Carry an emergency stop button on a robot's upright pole, facing the user. Datum: the pole's axis, with height zero at the lead hole; the user is at −y.

- Pole: 40 mm across, painted; no further holes allowed.
- A rubber grommet sits in the lead hole, at 218° from +x, the user's right. Its lip is 14 mm across and stands 2.5 mm proud. The button's two leads, 2.5 mm thick, pass through it. It is fitted first; the holder then comes down from the pole's top.
- Button: 16 mm neck with a key 1.5 mm wide that reaches 9.6 mm from its centre. Its ring nut is 20 mm across and needs a tubular key. Contacts reach 19.5 mm behind the panel's front.
- Put the button level with the lead hole and hide the leads.
- It takes a slap of 100 N without turning.
- Five a year.

The contacts need depth, so the button sits beside the pole: 21 mm to the left of its axis, with the panel 42 mm in front. A slap then twists the holder with 100 N × 21 mm = 2.1 N m.

A slit collar resists that without a hole in the pole. At a friction of 0.2, and with the grip lost at slit and grommet, it needs about 100 N of screw tension, which an M4 screw through the ears gives easily. The collar is 20 mm high, bored 40.1 mm, with a 1.5 mm slit. It sits 23 mm below the button, clear of the lead hole.

A hood joins collar and button and hides the leads. Its panel is 3.5 mm thick, with a 16.3 mm hole and a key notch; the 25.5 mm bore behind admits the tubular key. A channel, open below, slides down over the grommet with 0.8 mm to spare. That is too little for the 2.5 mm leads, so they are drawn into the grommet only once the holder is down, through the hood's open back.

Hood, channel and collar in one piece suit powder printing in black PA12, with the layers running round the collar. Plain black would miss one need: ISO 13850 asks for yellow behind the red head of an emergency stop. So the hood is sprayed yellow outside, front and flanks, over a primer for plastics, before the button goes in. The front alone is too little: it is 30 mm wide, and the button's 32 mm head hides most of it. The collar is masked and stays black; the button's hole and key notch are masked too, as neck and key have only 0.15 mm of play a side.

The model, in CadQuery:

```python
"""Button clamp. A slit collar with a hood, open at the back, that carries the stop button and hides its leads.

The origin lies on the pole's axis at the middle of the collar, 23 mm below the lead hole.
Black PA12; the hood is painted yellow outside, with the button's hole and key notch masked.
"""

import math
import cadquery as cq

CLEAR = {3: 3.4, 4: 4.5, 5: 5.5, 6: 6.6, 8: 9}  # ISO 273, medium
GROMMET_LIP = 2.5
POLE_D = 40
CLAMP_H = 20
CLAMP_BORE = POLE_D + 0.1
CLAMP_D = 45
CLAMP_SLIT, CLAMP_EAR, CLAMP_SCREW_Y = 1.5, (18, 13), 27
STOP_PLACE = (-21, -42, 23)  # the button's panel, from the middle of the clamp
STOP_LEAD_ANGLE = 218
STOP_LEAD_LIP = 14
HOOD_W, HOOD_SLOPE = 30, (10, 18)
HOOD_BORE, HOOD_PANEL, HOOD_PLAY = 25.5, 3.5, 0.8  # the bore takes the ring nut's tubular key
STOP_HOLE = 16.3
STOP_KEY_W, STOP_KEY_R, KEY_PLAY = 1.5, 9.6, 0.15  # lug in the notch of an IEC 60947-5-1 D16 cut-out, which takes the twist


def polar(radius, angle):
    return (radius * math.cos(math.radians(angle)), radius * math.sin(math.radians(angle)))


def stop_plane(offset=0):
    return cq.Workplane("XZ", origin=STOP_PLACE).workplane(offset=offset)


def radial(angle, radius, z):
    """A plane that faces outward at that angle, with its y upward."""
    return cq.Plane((*polar(radius, angle), z), xDir=(*polar(1, angle + 90), 0), normal=(*polar(1, angle), 0))


side, foot = HOOD_W / 2, -STOP_PLACE[2] - CLAMP_H / 2
key_h = STOP_KEY_R + KEY_PLAY

hood = (
    stop_plane()
    .moveTo(side, 0)
    .threePointArc((0, side), (-side, 0))
    .lineTo(-side, foot + HOOD_SLOPE[1])
    .lineTo(HOOD_SLOPE[0] - side, foot)
    .lineTo(side, foot)
    .close()
    .extrude(STOP_PLACE[1])
    .cut(stop_plane().circle(STOP_HOLE / 2).extrude(-HOOD_PANEL))
    .cut(stop_plane().center(0, key_h / 2).rect(STOP_KEY_W + 2 * KEY_PLAY, key_h).extrude(-HOOD_PANEL))
    .cut(stop_plane(-HOOD_PANEL).circle(HOOD_BORE / 2).extrude(STOP_PLACE[1]))
)

collar = cq.Workplane("XY").circle(CLAMP_D / 2).extrude(CLAMP_H / 2, both=True)
ear = (
    cq.Workplane("XY", origin=(0, CLAMP_SCREW_Y - 1, 0))
    .box(*CLAMP_EAR, CLAMP_H)
    .edges("|Z and >Y")
    .fillet(1.5)
)

bore = cq.Workplane("XY").circle(CLAMP_BORE / 2).extrude(STOP_PLACE[2] + HOOD_W, both=True)
slit = cq.Workplane("XY").box(CLAMP_SLIT, CLAMP_D, CLAMP_H, centered=(True, False, True))
screw = cq.Workplane("YZ").center(CLAMP_SCREW_Y, 0).circle(CLEAR[4] / 2).extrude(CLAMP_D / 2, both=True)
lead_lip = STOP_LEAD_LIP + 2 * HOOD_PLAY
lead = (
    cq.Workplane(radial(STOP_LEAD_ANGLE, 0, STOP_PLACE[2] - CLAMP_D / 2))
    .slot2D(CLAMP_D + lead_lip, lead_lip, 90)
    .extrude(POLE_D / 2 + GROMMET_LIP + HOOD_PLAY)  # slides down over the grommet
)

result = hood.union(collar).union(ear).cut(bore).cut(slit).cut(screw).cut(lead)
```
